The backup cell of a robot's encoders is changed through a window in the connector plate. A flat steel cover, 78 mm square and 2 mm thick, closes it. Design the seal between plate and cover.

From the window's centre: the opening is 62 wide and 52 high, with 8 mm corners. Four M4 screws on a 64 mm square pull the cover on, and their threads are behind the plate. Seal and cover together may take up to 3 mm under the screw heads.

It faces splashes, dust and traces of oil (IP54), and must seal again after the cover has been off. We use 150 a year, plus spares.

Oil and splashes call for nitrile rubber. The seal is a flat frame, 1 mm thick, which the screws squeeze to 0.8 mm. A fifth is enough to close it on two flat faces, and it recovers when the cover comes off. With the cover it takes 2.8 mm.

It has the cover's outline, 78 mm square, and the window's opening, so the land is 8 mm wide at the sides and 13 mm above and below. The four holes are 4.5 mm. They lie outside the window's round corners, with more than 4 mm of rubber all round each, so water that creeps under a screw's head can't spread from its hole to the window. It could still follow the thread through the plate, where this seal doesn't reach. Medium threadlocker on the four screws closes that way, and is put on afresh each time the cover has been off.

It is laser-cut from sheet. A few hundred pieces a year do not repay a mould, and a new size costs nothing.

The part in CadQuery (millimetres):

```python
"""Battery gasket. The window's centre is at x = -64, y = 64; y points up, and z = 0 lies on the connector plate."""

import cadquery as cq

CLEAR = {3: 3.4, 4: 4.5, 5: 5.5, 6: 6.6, 8: 9, 10: 11, 12: 13.5, 16: 18}

GASKET_T = 1
BOARD_AT = (-64, 64)
BOARD_HOLES = 64
BATTERY_WINDOW = (62, 52)
BATTERY_COVER = 78

battery_window = (
    cq.Workplane("XY", origin=(*BOARD_AT, 0))
    .rect(*BATTERY_WINDOW)
    .extrude(GASKET_T)
    .edges("|Z")
    .fillet(8)
)

battery_lid = (
    cq.Workplane("XY", origin=(*BOARD_AT, 0))
    .rect(BATTERY_COVER, BATTERY_COVER)
    .extrude(GASKET_T)
    .edges("|Z")
    .fillet(6)
    .faces(">Z")
    .workplane(origin=(*BOARD_AT, GASKET_T))
    .rarray(BOARD_HOLES, BOARD_HOLES, 2, 2)
    .hole(CLEAR[4])
)

result = battery_lid.cut(battery_window)
```
